This link joins shoulder and elbow of a welding robot that carries 150 kg. With the shoulder axis and the robot's middle plane as datum, it bolts to a 250 mm reducer face 202 mm to the side and, 1,200 mm along, to a 224 mm face 218 mm to the side, each with 24 M12 threads in three groups; a balancer pulls up to 22.5 kN, 181 mm to the side, on a 35 mm pin 30 mm along and 238 mm across. Weight asks 8,500 N m of the shoulder and hangs 3.5 kN from the elbow in the middle plane; a 27 mm harness runs along the link, hose brackets need pairs of M8 threads 70 mm apart, and end stops meet it 200 mm from the shoulder and 194 mm from the elbow; 300 a year.

The load hangs in the middle plane while the link runs beside it, about 255 mm away. So 3.5 kN also twists it with 900 N m, and that calls for a closed box.

Ductile iron, sand-cast round a core, gives the box in one piece at this volume. Walls are 11 mm, and 10 to 13 along the flanks, whose outside has draft. At the waist it is about 243 mm wide and 152 deep, where even 8,500 N m makes only some 16 MPa.

Two 76 mm windows in the inner wall hold the core in the mould. Later they let the harness in and out.

Each hub is dished from outside, so that M12 screws reach the reducer through a short floor, with three ribs between the bolt groups. A lug beside the shoulder takes the balancer's pin in a 35 mm bore. The stop dogs are cast on the inner face, so no bolts carry their blows. Hubs, lug and two raised bracket pads are milled.

The part in CadQuery (millimetres):

```python
"""Lower arm."""

import math

import cadquery as cq

ARM_LENGTH = 1200  # J2 to J3
SIDE = cq.Plane.XY()  # a link seen from its side
STOCK = 3  # machining stock on castings
DRAFT = 1.5
SQUEEZED = 0.76  # what an O-ring keeps of its cord
LEAD = 1  # lead-in chamfer of seats
CUTTER_R = 10  # corner that the end mill leaves
THREAD_PITCH = {3: 0.5, 4: 0.7, 5: 0.8, 6: 1, 8: 1.25, 10: 1.5, 12: 1.75, 16: 2, 24: 3}
TAP_DRILL = {3: 2.5, 4: 3.3, 5: 4.2, 6: 5, 8: 6.8, 10: 8.5, 12: 10.2, 16: 14, 24: 21}
CLEARANCE = {3: 3.4, 4: 4.5, 5: 5.5, 6: 6.6, 8: 9, 10: 11, 12: 13.5, 16: 17.5, 20: 22}
COUNTERBORE = {5: 10, 6: 11, 8: 14, 10: 17, 12: 20, 16: 26, 20: 40}
LARGE_DOWEL = (12, 32)  # the diamond pins that clock each link on its reducer
PIN_PRESS = {6: 0.03, 12: 0.04}  # the hole that holds a diamond pin is cut with an undersize reamer
GAUGE_HOLE = (6, 10)  # one on each side of every joint: with the axis at zero, the two pins of the zeroing gauge enter both
ORIGIN = [(0, 0)]


def polar(r, angle, centre=(0, 0)):
    return centre[0] + r * math.cos(math.radians(angle)), centre[1] + r * math.sin(math.radians(angle))


def ring_of(r, count, first=0, centre=(0, 0)):
    return [polar(r, first + 360 * k / count, centre) for k in range(count)]


def groups_of(rows, count, first=0, centre=(0, 0)):
    """Equal groups round a centre; each row of a group is (radius, holes, degrees between them)."""
    return [polar(r, first + 360 * g / count + step * (k - (n - 1) / 2), centre) for g in range(count) for r, n, step in rows for k in range(n)]


J2_OUT_D, J2_BODY = 250, 280  # cycloidal reducer 4900 Nm, ratio 159 (RV-500N class)
J3_OUT_D, J3_BODY = 224, 252  # cycloidal reducer 3724 Nm, ratio 185 (RV-380N class)
J2_GROUP, J3_GROUP = -70, -7  # where the first bolt group lies on each hub of the lower arm
J2_OUT_AT = groups_of([(100, 6, 13.5), (76, 2, 20)], 3, J2_GROUP)
J3_OUT_AT = groups_of([(94, 5, 17), (70, 3, 20)], 3, J3_GROUP, (ARM_LENGTH, 0))
CARRIER_DOWELS = {"J2": polar(96, J2_GROUP + 60), "J3": polar(96, J3_GROUP + 60, (ARM_LENGTH, 0))}
CARRIER_RINGS = {"J2": (44, 2), "J3": (44, 2)}  # O-rings on the output faces: bore, cord
ROD_PIN = (30, 238)  # on the lower arm
EYE_BEARING_BORE = 35
PIN_SCREW_AT = ring_of(28, 4, 2, ROD_PIN)
J2_FACE = 202  # output face of the J2 reducer
STOP_R = 200
J2_GAUGE = 40  # the gauge hole's angle on the lower arm, which stands upright at zero
ARM_HUB_R, ARM_END_R, ARM_WAIST_R = 172, 149, 4600  # shoulder hub, elbow hub, the arc of each flank
ARM_HUB_Z, ARM_BACK, ARM_PARTING, ARM_WALL, ARM_EDGE = 160, 178, 206, 11, 7
ARM_CROWN = [(-190, 270), (0, 299), (170, 320), (400, 332), (700, 330), (920, 317), (1060, 299), (1200, 285), (1370, 276)]  # its outer face
SHOULDER_HUB = dict(x=0, floor=228, recess_r=144, boss_d=104, rib=(13, 14), group=J2_GROUP, rows=(62, 114, 43), dip=2)
ELBOW_HUB = dict(x=ARM_LENGTH, floor=245, recess_r=132, boss_d=80, rib=(13, 12), group=J3_GROUP, rows=(56, 108, 43), dip=6)
BOLT_BED = 3  # depth of the beds of the bolt groups
J3_FACE = 218  # output face of the J3 reducer
LUG_Z, LUG_R = (ARM_PARTING, 243), 46
ARM_WINDOWS, ARM_WINDOW_D = [(330, 40), (880, 40)], 76  # cable ways in the inner wall
ARM_PADS, ARM_PAD, ARM_PAD_SCREWS = [(312, 333), (927, 321)], (48, 106), 70  # x and face of the bracket pads
ARM_CLAMP_SCREWS = 100
J3_STOP, J3_BUFFER_Z = (194, 18), 134  # from J3, and degrees off the arm's middle
# A dog is a stop cast on the arm's inner face, out to z = tip; its root runs so far on into the hub, and its flanks are splayed to land flat
J2_DOG = dict(at=polar(STOP_R + 2, 2.5), turn=2.5, length=48, width=134.5, root=12, splay=18.5, tip=139)
J3_DOG = dict(at=polar(J3_STOP[0], 180 + J3_STOP[1], (ARM_LENGTH, 0)), turn=180 + J3_STOP[1], length=44, width=46, root=28, splay=0, tip=118)
J2_TOE = {**J2_DOG, "length": 46, "width": 111, "tip": 104}  # this narrower step meets the buffer, and has squeezed it by 10 when the dog lands on the fixed stop beside it
J3_GAUGE = 35  # the gauge hole's angle on the lower arm, to which the forearm stands square at zero


def outline(corners):
    """A polygon from corners (x, y, radius)."""
    points = [c[:2] for c in corners]
    anticlockwise = sum(a[0] * b[1] - a[1] * b[0] for a, b in zip(points, points[1:] + points[:1])) > 0
    if not anticlockwise:
        points = points[::-1]
    sketch = cq.Sketch().polygon(points + points[:1])
    for x, y, r in corners:
        if r:
            sketch = sketch.reset().vertices(cq.selectors.NearestToPointSelector((x, y, 0))).fillet(r)
    return sketch.reset()


def panel(width, height, corner):
    return cq.Sketch().rect(width, height).vertices().fillet(corner).reset()


def two_ends(a, ra, b, rb, flank=0):
    """Two round ends on the X axis, joined by tangents, or by hollow flanks of that radius."""
    if flank:
        x = ((flank + ra) ** 2 - (flank + rb) ** 2 + b * b - a * a) / (2 * (b - a))
        y = math.sqrt((flank + ra) ** 2 - (x - a) ** 2)
        turns = [math.degrees(math.atan2(y, x - c)) for c in (a, b)]
    else:
        turns = [90 + math.degrees(math.asin((rb - ra) / (b - a)))] * 2
    p, q = ([polar(r, s * t, (c, 0)) for s in (1, -1)] for c, r, t in zip((a, b), (ra, rb), turns))
    path = cq.Workplane("XY").moveTo(*p[0]).threePointArc((a - ra, 0), p[1])
    path = path.threePointArc((x, flank - y), q[1]) if flank else path.lineTo(*q[1])
    path = path.threePointArc((b + rb, 0), q[0])
    path = path.threePointArc((x, y - flank), p[0]) if flank else path.lineTo(*p[0])
    return cq.Sketch().face(path.close().val())


def slab(shape, z0, z1):
    """A sketch extruded from z0 to z1."""
    return cq.Workplane("XY", origin=(0, 0, z0)).placeSketch(shape).extrude(z1 - z0)


def drafted(shape, parting, end, draft=DRAFT):
    """A sketch on the parting, drawn with draft to that end."""
    body = cq.Workplane("XY").placeSketch(shape).extrude(abs(end - parting), taper=draft)
    if end < parting:
        body = body.mirror("XY")
    return body.translate((0, 0, parting))


def revolved(profile):
    """A profile of (diameter, z) or (diameter, z, radius), turned about Z."""
    corners = [(p[0] / 2, p[1], p[2] if len(p) > 2 else 0) for p in profile]
    return cq.Workplane("XZ").placeSketch(outline(corners)).revolve(360, (0, 0, 0), (0, 1, 0))


def disc(d, z0, z1, at=ORIGIN):
    return cq.Workplane("XY", origin=(0, 0, z0)).pushPoints(at).circle(d / 2).extrude(z1 - z0)


def placed(body, at, turn=0):
    return body.rotate((0, 0, 0), (0, 0, 1), turn).translate((*at, 0))


def cutters(tool, at, on=SIDE):
    """The tool at each of those places in that frame."""
    return [tool.val().moved(cq.Location(on) * cq.Location(cq.Vector(x, y, 0))) for x, y in at]


def bored(z, way, at, steps, on=SIDE):
    """Round cuts from the face at z, with steps of (diameter, depth)."""
    profile = [(0, steps[0][1]), *steps, (0, steps[-1][1])]
    return cutters(revolved([(d, z - way * depth) for d, depth in profile]), at, on)


def tapped(z, way, at, m, thread, through=0, on=SIDE):
    drill, depth = TAP_DRILL[m], through or thread + math.ceil(3 * THREAD_PITCH[m])
    return bored(z, way, at, [(m, -1), (m, thread), (drill, thread), (drill, depth)], on)


def cleared(z, way, at, m, depth, sink):
    return bored(z, way, at, [(COUNTERBORE[m], -1), (COUNTERBORE[m], sink), (CLEARANCE[m], sink), (CLEARANCE[m], depth)])


def plain(z, way, at, d, depth, on=SIDE):
    return bored(z, way, at, [(d, -1), (d, depth)], on)


def radial(angle, centre=(0, 0)):
    """A frame that faces away from the axis through that centre, at that angle; its X runs along the axis."""
    return cq.Plane((*centre, 0), (0, 0, 1), (*polar(1, angle), 0))


def gauge_hole(d, angle, z, centre=(0, 0)):
    return plain(d / 2, 1, [(z, 0)], *GAUGE_HOLE, on=radial(angle, centre))


def pin_hole(z, way, at, dowel):
    """Tight on the shank of a diamond pin, which stands on its floor, and out of it by 1 less than half its length."""
    return plain(z, way, at, dowel[0] - PIN_PRESS[dowel[0]], dowel[1] / 2 + 1)


def seat(z, way, at, d, depth):
    return bored(z, way, at, [(d + 2 * LEAD, -1), (d + 2 * LEAD, 0), (d, LEAD), (d, depth)])


def faced(z, way, at, d):
    """A round face, finished at z."""
    return plain(z + way * STOCK, way, at, d, STOCK)


def flat(z, way, at, size):
    """A milled face, finished at z."""
    return cutters(slab(panel(*size, CUTTER_R), *sorted((z, z + way * (STOCK + 2)))), at)


def ring_bed(z, way, at, ring):
    """The recess in a face that holds an O-ring (bore, cord) by its outside."""
    return plain(z, way, at, ring[0] + 2 * ring[1] + 0.2, SQUEEZED * ring[1])


def crown(drop=0):
    """All that lies under the arm's outer face, or that much deeper."""
    points = [(x, z - drop) for x, z in ARM_CROWN]
    return (
        cq.Workplane("XZ", origin=(0, 300, 0))
        .spline(points)
        .lineTo(points[-1][0], 0)
        .lineTo(points[0][0], 0)
        .close()
        .extrude(600)
    )


def arm_room():
    """The hollow between the hubs, with its two windows."""
    room = slab(two_ends(0, ARM_HUB_R - ARM_WALL - 2, ARM_LENGTH, ARM_END_R - ARM_WALL - 2, ARM_WAIST_R + ARM_WALL + 2), ARM_BACK + ARM_WALL, 340)
    room = room.intersect(crown(ARM_WALL))
    for hub in (SHOULDER_HUB, ELBOW_HUB):
        room = room.cut(disc(2 * (hub["recess_r"] + 18), 0, 350, [(hub["x"], 0)]))
    for dog in (J2_DOG, J3_DOG):
        room = room.cut(placed(slab(panel(76, dog["width"] + 46, 14), 0, ARM_BACK + 30), polar(-16, dog["turn"], dog["at"]), dog["turn"]))
    return room.union(disc(ARM_WINDOW_D, ARM_BACK - 40, ARM_BACK + 20, ARM_WINDOWS))


def hub_recess(x, floor, recess_r, boss_d, rib, group, rows, dip):
    """The dish in the outer face of a hub: centre boss, three ribs, and a bed for each group of bolts."""
    inner, outer, half = rows
    sector = (
        cq.Workplane("XY")
        .moveTo(*polar(inner, -half))
        .lineTo(*polar(outer, -half))
        .threePointArc((outer, 0), polar(outer, half))
        .lineTo(*polar(inner, half))
        .threePointArc((inner, 0), polar(inner, -half))
        .close()
    )
    bed = slab(cq.Sketch().face(sector.val()).vertices().fillet(10).reset(), floor - BOLT_BED, floor + 1)
    top = floor + rib[1]
    recess = revolved([(0, top - dip), (boss_d - 20, top - dip), (boss_d - 16, top + 2), (boss_d - 2, top + 2, 2), (boss_d + 2, floor, 3),
                       (2 * recess_r, floor, 8), (2 * recess_r + 10, 345), (0, 345)])
    for k in range(3):
        recess = recess.union(placed(bed, (0, 0), group + 120 * k))
    web = drafted(panel(recess_r - boss_d / 2 + 16, rib[0] + 2, 1.5), floor - 1, top, 4)
    web = web.translate(((recess_r + boss_d / 2) / 2 + 3, 0, 0))
    for k in range(3):
        recess = recess.cut(placed(web, (0, 0), group + 60 + 120 * k))
    return recess.translate((x, 0, 0))


def dog_outline(dog, root=0, more=0):
    near, far = -dog["length"] / 2 - root, dog["length"] / 2 + more
    half = lambda x: dog["width"] / 2 + more + x * math.tan(math.radians(dog["splay"]))
    return outline([(x, s * half(x), 5 + more) for x, s in ((near, -1), (far, -1), (far, 1), (near, 1))])


def arm_outside():
    shape = two_ends(0, ARM_HUB_R, ARM_LENGTH, ARM_END_R, ARM_WAIST_R)
    arm = drafted(shape, ARM_PARTING, ARM_BACK).union(drafted(shape, ARM_PARTING, 345))
    arm = arm.intersect(crown())
    arm = arm.faces("%EXTRUSION").edges().fillet(ARM_EDGE)
    for x, r in ((0, ARM_HUB_R), (ARM_LENGTH, ARM_END_R)):
        arm = arm.union(revolved([(0, ARM_HUB_Z - STOCK), (2 * r - 3.2, ARM_HUB_Z - STOCK), (2 * r - 2, ARM_BACK + 1), (0, ARM_BACK + 1)]).translate((x, 0, 0)))
    turn = math.degrees(math.atan2(ROD_PIN[1], ROD_PIN[0]))
    lug = drafted(two_ends(90, 112, math.hypot(*ROD_PIN), LUG_R), LUG_Z[0], LUG_Z[1] - 3, 3).faces(">Z").edges().fillet(4)
    arm = arm.union(placed(lug, (0, 0), turn))
    arm = arm.union(placed(drafted(cq.Sketch().circle(LUG_R - 3), LUG_Z[1] - 4, LUG_Z[1] + STOCK, 5), ROD_PIN))
    for x, z in ARM_PADS:
        arm = arm.union(placed(drafted(panel(ARM_PAD[0] + 2, ARM_PAD[1] + 2, 9), z - 12, z + STOCK, 5), (x, 0)))
    for dog, stock in ((J2_DOG, 0), (J2_TOE, STOCK), (J3_DOG, STOCK)):
        arm = arm.union(placed(drafted(dog_outline(dog), ARM_BACK + 1, dog["tip"] - stock), dog["at"], dog["turn"]))
    for dog in (J2_DOG, J3_DOG):
        arm = arm.union(placed(drafted(dog_outline(dog, dog["root"] - 3, 4), ARM_BACK + 1, ARM_HUB_Z + 4, 4), dog["at"], dog["turn"]))
    for hub, body, out_d, face in ((SHOULDER_HUB, J2_BODY, J2_OUT_D, J2_FACE), (ELBOW_HUB, J3_BODY, J3_OUT_D, J3_FACE)):
        arm = arm.cut(hub_recess(**hub))
        room = revolved([(0, 150), (body + 9, 150), (body + 5, face - 8, 2), (out_d - 6, face - 8), (out_d - 8, face - STOCK), (0, face - STOCK)])
        arm = arm.cut(room.translate((hub["x"], 0, 0)))
    return arm


def cast_lower_arm():
    return arm_outside().cut(arm_room())


ELBOW = [(ARM_LENGTH, 0)]
ARM_CUTS = [
    *faced(ARM_HUB_Z, -1, ORIGIN, 2 * ARM_HUB_R + 4),
    *faced(ARM_HUB_Z, -1, ELBOW, 2 * ARM_END_R + 4),
    *flat(J2_TOE["tip"], -1, [J2_TOE["at"]], (68, 144)),
    *flat(J3_DOG["tip"], -1, [J3_DOG["at"]], (68, 72)),
    *seat(J2_FACE - 8, -1, ORIGIN, J2_OUT_D, 8),
    *seat(J3_FACE - 8, -1, ELBOW, J3_OUT_D, 8),
    *ring_bed(J2_FACE, -1, ORIGIN, CARRIER_RINGS["J2"]),
    *ring_bed(J3_FACE, -1, ELBOW, CARRIER_RINGS["J3"]),
    *pin_hole(J2_FACE, -1, [CARRIER_DOWELS["J2"]], LARGE_DOWEL),
    *pin_hole(J3_FACE, -1, [CARRIER_DOWELS["J3"]], LARGE_DOWEL),
    *gauge_hole(2 * ARM_HUB_R - 2, J2_GAUGE, ARM_HUB_Z + 9),
    *gauge_hole(2 * ARM_END_R - 2, J3_GAUGE, ARM_HUB_Z + 9, centre=(ARM_LENGTH, 0)),
    *tapped(ARM_BACK, -1, [(x + s * ARM_CLAMP_SCREWS / 2, y) for x, y in ARM_WINDOWS for s in (-1, 1)], 6, ARM_WALL + 3, through=ARM_WALL + 6),
    *cleared(SHOULDER_HUB["floor"] - BOLT_BED, 1, J2_OUT_AT, 12, 36, 2),
    *cleared(ELBOW_HUB["floor"] - BOLT_BED, 1, J3_OUT_AT, 12, 38, 2),
    *tapped(SHOULDER_HUB["floor"] + 12, 1, ORIGIN, 10, 16, through=52),  # lets the J2 grease out
    *faced(LUG_Z[1], 1, [ROD_PIN], 2 * LUG_R + 6),
    *seat(LUG_Z[1], 1, [ROD_PIN], EYE_BEARING_BORE, 39),
    *tapped(LUG_Z[1], 1, PIN_SCREW_AT, 6, 14),
    *plain(ARM_BACK, -1, [(x, -ARM_PAD_SCREWS / 2) for x, _ in ARM_PADS], 9, 16),  # drains
    *tapped(ELBOW_HUB["floor"] + 6, 1, [(ARM_LENGTH - 12, s * 12) for s in (-1, 1)], 6, 13),  # swivel
]
for x, z in ARM_PADS:
    ARM_CUTS += flat(z, 1, [(x, 0)], (ARM_PAD[0] + 16, ARM_PAD[1] + 16))
    ARM_CUTS += tapped(z, 1, [(x, s * ARM_PAD_SCREWS / 2) for s in (-1, 1)], 8, 14, through=26)
for s in (-1, 1):  # J3 buffers
    ARM_CUTS += tapped(J3_DOG["width"] / 2 - 1, 1, [(J3_BUFFER_Z, 0)], 8, 13, on=radial(J3_DOG["turn"] + s * 90, J3_DOG["at"]))

result = cq.Workplane(obj=cast_lower_arm().val().cut(*ARM_CUTS)).clean()
```
